Two lidars must stay square to each other inside a 2.6 kg drone pod. Design what holds them; 30 a year. Datum: floor under the drone, z up, in mm.

- Lidar bases: one at y -78, facing -y, centre z 266; one at z 216.5, facing down, centre y 148. Each has M3 threads on a 44 square and two 3 mm dowels: 24 below and 28 above centre on the first, at x 24 and -28 on the second.
- Hanging points, M4: (±49, -60, 306) from above, and pillars standing at (±49, 134) on z 218.5.
- Shell seats, M3, at z 216.5: (±44, -40), (±44, 47), (±48, 174).
- On top: battery holder, M3 at (±44.5, -27 and 33); computer, M3 at (±28, 85 and 165), 8 above you; inertial unit, M3 at (±15, 67).
- The shell's inside slopes down at 30° from (y -78, z 230).
- The lower lidar's cable rises beside you near y 68.

Hard landings reach 3 g.

One piece should carry both lidars, so that no joint lies between them. I laser-cut it flat from 2 mm 5052-H32, which bends well at a 2 mm inside radius, and make three bends.

The floor lies at z 216.5. It rises at 30° to follow the shell, turns upright at y -78 for the second lidar, and folds back at z 306 into a flange for the front hanging points. At 3 g those two take about 38 N. Over the 17 mm to the upright that bends the 113 mm wide flange at some 9 MPa.

M4 clinch nuts go in the flange. M3 clinch nuts and standoffs in the floor take battery holder and computer, so nobody has to reach underneath. The floor narrows to 72 mm between y 62 and 92 for the cable. Two windows, 50 and 30 mm square, save mass. Dowel holes are 3.2 mm, which lets each lidar turn some 0.2° on its face. The two bends between the lidars can each be off by 0.5 to 1°, and no dowel corrects that, so the final angle needs calibration.

The model, in build123d:

```python
"""Lidar bracket."""

import math
from build123d import *

CLEAR = {2: 2.4, 2.5: 2.9, 3: 3.4, 4: 4.5}
WALL = 2  # printed walls
RAIL_X = 49
FOOT_Y = (-60, 134)
POD_HALF = 66.5
POD_FRONT = -80
LID_HOLE_D = 4
LID_Z = 306
POD_BAND_Z = 290
PLINTH_Z = 195.5
LIDAR_BASE_H = 21
LIDAR_SCREWS, LIDAR_PINS, LIDAR_PIN_D = [(x, y) for x in (-22, 22) for y in (-22, 22)], [(0, -24), (0, 28)], 3
FRONT_LIDAR_Z = 266
LOWER_LIDAR_Y = 148
BRACKET_T, BRACKET_BEND_R, BRACKET_KNEE_Z, BRACKET_SLOPE = 2, 2, 232, 30
BRACKET_Y, BRACKET_Z = POD_FRONT + WALL, PLINTH_Z + LIDAR_BASE_H
BRACKET_HALF, BRACKET_EAR_HALF, BRACKET_TOP_HALF, BRACKET_TOP_END, BRACKET_END = 50, 54, 56.5, -52, 180
POD_PACK_Y = 3
BRACKET_WAIST, BRACKET_WINDOWS = (54, 62, 92, 108), [(POD_PACK_Y, 50, 50), (LOWER_LIDAR_Y, 30, 30)]  # y of the waist's four corners; y, width, length
CHASSIS_SCREWS = [(side * x, y) for side in (-1, 1) for x, y in ((44, -40), (44, 47), (48, 174))]
CLINCH = {3: (4.2, 6.3, 1.5), 4: (5.4, 7.9, 2)}  # hole, body, height
CRADLE_SCREWS = [(x, y) for x in (-44.5, 44.5) for y in (-30, 30)]
IMU_Y = 67
IMU_SCREWS = [(-15, 0), (15, 0)]
COMPUTER = (64, 90, 34)
COMPUTER_Y = 125
COMPUTER_SCREWS = [(x, y) for x in (-28, 28) for y in (-40, 40)]
X, Y, Z = Vector(1, 0, 0), Vector(0, 1, 0), Vector(0, 0, 1)


def sin(angle):
    return math.sin(math.radians(angle))


def tan(angle):
    return math.tan(math.radians(angle))


def boss(at, way, d, length, mode=Mode.ADD):
    add(Solid.make_cylinder(d / 2, length, Plane(Vector(at), z_dir=Vector(way))), mode=mode)


def bore(at, way, d, depth):
    boss(at, way, d, depth, Mode.SUBTRACT)


def outline(points, radius=0, plane=Plane.XY):
    """A closed polygon on a plane; a point's third number rounds that corner, radius all the others."""
    area = sum(a[0] * b[1] - a[1] * b[0] for a, b in zip(points, [*points[1:], points[0]]))
    points, corners = list(points if area > 0 else points[::-1]), []
    for before, p, after in zip([points[-1], *points], points, [*points[1:], points[0]]):
        at, r = Vector(*p[:2]), p[2] if len(p) > 2 else radius
        u, v = (Vector(*before[:2]) - at).normalized(), (Vector(*after[:2]) - at).normalized()
        half = u.get_angle(v) / 2
        corners.append((at + u * r / tan(half), at + (u + v).normalized() * (r / sin(half) - r), at + v * r / tan(half)) if r else (at, at, at))
    with BuildSketch() as sketch:
        with BuildLine():
            for (start, middle, end), following in zip(corners, corners[1:] + corners[:1]):
                if (end - start).length > 1e-6:
                    ThreePointArc(start, middle, end)
                if (following[0] - end).length > 1e-6:
                    Line(end, following[0])
        make_face()
    return plane * sketch.sketch


def across_x(x=0):
    """The plane of a section at x: y to the right, z up."""
    return Plane((x, 0, 0), Y, X)


def point(frame, x=0, y=0, z=0):
    return (frame * Location((x, y, z))).position


def plan(frame, x, y):
    return tuple(point(frame, x, y))[:2]


FRONT_LIDAR = Location((0, BRACKET_Y, FRONT_LIDAR_Z), (90, 0, 0))
LOWER_LIDAR = Location((0, LOWER_LIDAR_Y, BRACKET_Z), (180, 0, 0)) * Location((0, 0, 0), (0, 0, 90))
BRACKET_HEEL_Y = BRACKET_Y + (BRACKET_KNEE_Z - BRACKET_Z) / tan(BRACKET_SLOPE)
BRACKET_CORNERS = [(BRACKET_END, BRACKET_Z), (BRACKET_HEEL_Y, BRACKET_Z), (BRACKET_Y, BRACKET_KNEE_Z), (BRACKET_Y, LID_Z), (BRACKET_TOP_END, LID_Z)]  # outside, y and z
LIDAR_HOLES = [(*p, CLEAR[3]) for p in LIDAR_SCREWS] + [(*p, LIDAR_PIN_D + 0.2) for p in LIDAR_PINS]
FLOOR_HOLES = ([(*plan(LOWER_LIDAR, x, y), d) for x, y, d in LIDAR_HOLES] + [(x, POD_PACK_Y + y, CLINCH[3][0]) for x, y in CRADLE_SCREWS]
               + [(x, COMPUTER_Y + y, CLINCH[3][0]) for x, y in COMPUTER_SCREWS] + [(x, IMU_Y + y, CLEAR[3]) for x, y in IMU_SCREWS] + [(x, FOOT_Y[1], CLEAR[4]) for x in (-RAIL_X, RAIL_X)]
               + [(x, y, LID_HOLE_D) for x, y in CHASSIS_SCREWS])


def bracket_floor_edge():
    """The right edge of the bracket's floor, from its end forward; the lower lidar's cable rises at its waist."""
    waist = COMPUTER[0] / 2 + 4
    return [(BRACKET_EAR_HALF, BRACKET_END), *zip((BRACKET_EAR_HALF, waist, waist, BRACKET_HALF), BRACKET_WAIST[::-1])]


def bracket_windows():
    with BuildSketch(Plane.XY.offset(BRACKET_Z)) as holes:
        for y, w, l in BRACKET_WINDOWS:
            with Locations((0, y)):
                RectangleRounded(w, l, 6)
    return holes.sketch


# One bent plate holds both lidars square to each other; it hangs from four M4 points, and six seats in the shell stiffen its floor
outer, (top_y, top_z) = BRACKET_BEND_R + BRACKET_T, BRACKET_CORNERS[-1]
line = [Vector(*p) for p in BRACKET_CORNERS]
normals = [(b - a).normalized().cross(Z) for a, b in zip(line, line[1:])]
inner = [p + m * BRACKET_T for p, m in zip(line, [normals[0], *((m + n) / (1 + m.dot(n)) for m, n in zip(normals, normals[1:])), normals[-1]])]
bent = lambda points, r: [(p.X, p.Y, r * (0 < k < len(points) - 1)) for k, p in enumerate(points)]
edge = bracket_floor_edge() + [(BRACKET_HALF, BRACKET_Y - 1)]
with BuildPart() as bracket:
    extrude(outline(bent(line, outer) + bent(inner, BRACKET_BEND_R)[::-1], plane=across_x()), BRACKET_TOP_HALF, both=True)
    for side in (-1, 1):
        waste = [(side * x, y) for x, y in edge] + [(side * POD_HALF, BRACKET_Y - 1), (side * POD_HALF, BRACKET_END)]
        extrude(outline(waste, plane=Plane.XY.offset(BRACKET_Z)), POD_BAND_Z - BRACKET_Z, mode=Mode.SUBTRACT)
    for x, y, d in FLOOR_HOLES:
        bore((x, y, BRACKET_Z), Z, d, BRACKET_T)
    extrude(bracket_windows(), BRACKET_T, mode=Mode.SUBTRACT)
    for x, y, d in LIDAR_HOLES:
        bore(point(FRONT_LIDAR, x, y), Y, d, BRACKET_T)
    for x in (-RAIL_X, RAIL_X):
        bore((x, FOOT_Y[0], top_z), -Z, CLINCH[4][0], BRACKET_T)

result = bracket.part
```
